Job: hold the end of the thumb in a hand exoskeleton and bend it. The thumb is 21 mm wide, its back 9 mm above the joint's axis. Patients have stiff joints, so it is laid in from the palm side and held by 6 mm tape. Apart from the tape, the pad stays free.

Origin is the end joint, x toward the tip, y toward the palm. The rear shell has an ear 11 mm across on each side, its outer face 14.1 mm from the centre plane. Each carries a 4 mm pin with a 5.4 mm countersunk head, on which your part turns. A link pushes at (12.5, −16) through a fork with a 4.5 mm slot and a 3 mm pin.

At stall the pad presses with 12 N at x 20, and the link pushes with about the same. Indoor use, 12 a year.

An arch open toward the palm lets the thumb be laid in. It is 23 mm clear inside with 1.6 mm walls, and ends at x 24.5, with its front slanting back 4.5 mm toward the top, where it ends at x 20. Under each hem a tab with a slot and a bar takes the tape.

The ears stand outside the rear shell's with 0.2 mm between them. They are 1.4 mm thick, bored 4.2 mm and countersunk, so that the pin heads don't stand out. The sleeve is cut away round the joint to let the inner ears turn.

The link's post is a 4 mm tongue, about 7.4 mm long where it leaves the back. There 12 N acts at 4.6 mm, which gives 1.5 MPa.

I print it solid in PLA, standing on end. Each layer is then a whole arch, and the layers also run up the post, the way it is stressed. The bores are drilled.

CAD program (build123d, mm):

```python
"""Thumb end shell."""

import math
from build123d import *

BORE_D = 3.1
EYE_D = 6.4
BORE_LEAD = 0.3
TONGUE = 2  # half the thickness of a link in the middle layer
LEAD_IN = 0.4
FINGER = {
    "O": (0, 0), "C": (27.5, -44.5), "D": (14.5, -21.5),
    "A": (-12, -21), "P": (-27, -37.5), "B": (-4, -69.5),
    "J": (13, -11.5),
    "K": (5, -14), "L": (0, -28.5), "E": (47.5, -33), "F": (34, -12), "G": (54.5, -9), "H": (45, -3),
    "I": (82, 25), "PIP": (40, 12.5), "DIP": (65.5, 31), "T": (75.5, 42),
}
LITTLE = {**FINGER, "E": (45, -31.5), "F": (30.5, -11.5), "G": (47.5, -9.5), "H": (37.5, -4.5), "I": (66, 17.5), "PIP": (33, 10.5), "DIP": (50, 23), "T": (59.5, 33.5)}
THUMB = {
    "O": (45, 22), "A": (13.5, 12.5), "B": (-12.5, -20), "C": (21.5, -28.5), "D": (41.5, -7),
    "P": (8.5, 2.5),
    "J": (46.5, 3.5),
    "K": (38.5, 6), "L": (28, -4), "E": (47, -24.5), "F": (62, -2.5), "I": (89.5, -4), "PIP": (77, 12), "T": (97, 12),
}
PIVOTS = {"finger": FINGER, "little": LITTLE, "thumb": THUMB}
SHELL_WALL, SHELL_HEM, SHELL_DEPTH = 1.6, 3, 24
JOINT_W = {"finger": {"PIP": 20.4, "DIP": 18.4}, "little": {"PIP": 17.4, "DIP": 16}, "thumb": {"PIP": 23}}  # clear width at the wearer's joints
CRESTS = {  # height of each shell's back over the digit's axis, at its rear and at its front
    "finger": {"first": (12.4, 11.6), "middle": (11.6, 10.6), "end": (10.6, 10)},
    "little": {"first": (11.8, 10.6), "middle": (10.6, 9.8), "end": (9.8, 9.4)},
    "thumb": {"first": (14, 12.4), "end": (12, 11.2)},
}
END_SHELL = {"finger": (15.5, 2), "little": (15.5, 2), "thumb": (24.5, 7)}  # its length at the hem, and how far its front line has slanted back at y = -16, above the crest
TAPE_AT = {"finger": {"first": 29, "middle": 17, "end": 10.5}, "little": {"first": 22, "middle": 10.5, "end": 10.5}, "thumb": {"first": 21, "end": 19.5}}
TAPE_W, TAPE_T, TAPE_BAR, TAPE_TAB = 6, 0.8, (4.6, 7), 10  # the tape; the bar that it is folded round, and the width of that bar's tab
EAR_D, EAR_T, EAR_GAP = 11, 1.4, 0.2
THUMB_EAR = (2.6, 14, 4.4)  # the thumb has room for thicker inner ears: thickness, and length and end width of the rib behind each
EAR_RAMP = (2, 0.9)  # run and rise of the outer ear's rim, on which a neighbour's ear slides past
SIDE_PIN_D, SIDE_HEAD_D, SIDE_SUNK = 4, 5.4, 0.1  # countersunk below the ear's face
SIDE_BORE_D = 4.2


def heading(v):
    return math.degrees(math.atan2(v.Y, v.X))


def local(pins, a, b, name):
    """Where a pivot lies in the frame of the link from a to b."""
    return (Vector(pins[name]) - Vector(pins[a])).rotate(Axis.Z, -heading(Vector(pins[b]) - Vector(pins[a])))


def span(pins, a, b):
    return math.dist(pins[a], pins[b])


def bores(points, d=BORE_D):
    """Holes along z, right through."""
    with Locations(*points):
        Cylinder(d / 2, 40, mode=Mode.SUBTRACT)


def lead_ins(builder, d=BORE_D):
    """A chamfer at every mouth of the pivot bores."""
    chamfer(builder.edges().filter_by(GeomType.CIRCLE).filter_by(lambda e: e.is_closed and abs(2 * e.radius - d) < 0.01), BORE_LEAD)


def layer(sketch, low, high, edge=0.0):
    """A sketch raised between two heights, with chamfered edges."""
    with BuildPart() as plate:
        extrude(Pos(0, 0, low) * sketch, amount=high - low, dir=(0, 0, 1))
        if edge:
            levels = plate.edges().group_by(Axis.Z)
            chamfer(levels[0] + levels[-1], edge)
    return plate.part


def disc(at, d):
    with BuildSketch() as outline:
        with Locations(Vector(at)):
            Circle(d / 2)
    return outline.sketch


def outline_of(points, radius=0.0):
    with BuildSketch() as outline:
        with BuildLine():
            Polyline(*points, close=True)
        make_face()
        if radius:
            fillet(outline.vertices(), radius)
    return outline.sketch


def eye(at=(0, 0)):
    return layer(disc(at, EYE_D), -TONGUE, TONGUE, LEAD_IN)


def ear_faces(kind, joint, outer):
    low = JOINT_W[kind][joint] / 2
    high = low + (THUMB_EAR[0] if kind == "thumb" else EAR_T)
    return (high + EAR_GAP, high + EAR_GAP + EAR_T) if outer else (low, high)


def shell_ends(kind):
    """The two joints that each shell lies between."""
    if kind == "thumb":
        return {"first": ("O", "PIP"), "end": ("PIP", "T")}
    return {"first": ("O", "PIP"), "middle": ("PIP", "DIP"), "end": ("DIP", "T")}


def shell_half(kind, part, x):
    """Half a shell's width over its skin; the middle shell narrows with the finger."""
    ends = shell_ends(kind)[part]
    widths = [JOINT_W[kind][joint] for joint in ends if joint in JOINT_W[kind]]
    return (widths[0] + (widths[-1] - widths[0]) * x / span(PIVOTS[kind], *ends)) / 2 + SHELL_WALL


def finger_room(kind, part, ends, inset):
    """An arch with straight sides between two x, so far inside a shell's skin."""
    with BuildPart() as room:
        for x, crest in zip(ends, CRESTS[kind][part]):
            with BuildSketch(Plane.YZ.offset(x)):
                with Locations(((SHELL_DEPTH - crest) / 2, 0)):
                    SlotOverall(SHELL_DEPTH + crest - 2 * inset, 2 * (shell_half(kind, part, x) - inset))
        loft(ruled=True)
    return room.part


def sleeve(kind, part, side):
    """The arch over a digit, cut to its outline from the side, with a slotted tab for the tape under each hem."""
    x, ends = TAPE_AT[kind][part], (min(side)[0] - 1, max(side)[0] + 1)
    with BuildPart() as arch:
        add(finger_room(kind, part, ends, 0))
        add(finger_room(kind, part, ends, SHELL_WALL), mode=Mode.SUBTRACT)
        with BuildSketch():
            add(outline_of(side, 0.9))
            with Locations((x, TAPE_BAR[1] / 2)):
                RectangleRounded(TAPE_TAB, TAPE_BAR[1], 1.2)
            with Locations((x, TAPE_BAR[0])):
                Rectangle(TAPE_W + 0.6, TAPE_T + 0.6, align=(Align.CENTER, Align.MAX), mode=Mode.SUBTRACT)
        extrude(amount=20, both=True, mode=Mode.INTERSECT)
    return arch.part


def outer_ears(kind, joint):
    """Ramped all round, and countersunk for the side pins."""
    (low, high), (run, rise) = ear_faces(kind, joint, True), EAR_RAMP
    wall, clear, sink = JOINT_W[kind][joint] / 2 + 0.3, EAR_D / 2 + 0.4, (SIDE_HEAD_D - SIDE_PIN_D) / 2 + SIDE_SUNK + 0.1
    bores([(0, 0)], 2 * clear)
    with BuildPart(mode=Mode.PRIVATE) as ears:
        with BuildSketch(Plane.XZ):
            Polygon((0, low), (EAR_D / 2, low), (EAR_D / 2, high - rise), (EAR_D / 2 - run, high), (0, high), align=None)
        revolve(axis=Axis.Z)
        with BuildPart() as neck:
            for x, top in ((2, high), (7.5, high), (12, wall + 0.7)):
                with BuildSketch(Plane.YZ.offset(x)):
                    Polygon((-3.6, wall), (2.9, wall), (2.9, (wall + top) / 2 + 0.3), (1.4, top), (-1.6, top), (-3.6, (wall + top) / 2 + 0.3), align=None)
            loft(ruled=True)
            Cylinder(clear, 2 * low, mode=Mode.SUBTRACT)
        with Locations((0, 0, high)):
            CounterSinkHole(SIDE_BORE_D / 2, SIDE_BORE_D / 2 + sink, counter_sink_angle=90)
        mirror(about=Plane.XY)
    add(ears.part)


def post(top, foot, crest):
    """A tongue from a shell's crest, between the two x of foot, up to an eye."""
    with BuildSketch() as side:
        Polygon((foot[0], 1.1 - crest), (top.X - 2.2, top.Y), (top.X + 2.2, top.Y), (foot[1], 1.1 - crest), align=None)
    add([layer(side.sketch, -TONGUE, TONGUE), eye(top)])
    bores([top])


kind = "thumb"
start = 4

joint = shell_ends(kind)["end"][0]
(end, slant), top = END_SHELL[kind], local(PIVOTS[kind], joint, "T", "I")
with BuildPart() as shell:
    add(sleeve(kind, "end", [(start, -16), (end - slant, -16), (end, -3), (end, SHELL_HEM), (0, SHELL_HEM), (0, 0)]))
    outer_ears(kind, joint)
    post(top, (top.X - 3.5, top.X + 4.5), CRESTS[kind]["end"][1] + 0.3)
    lead_ins(shell)

result = shell.part
```
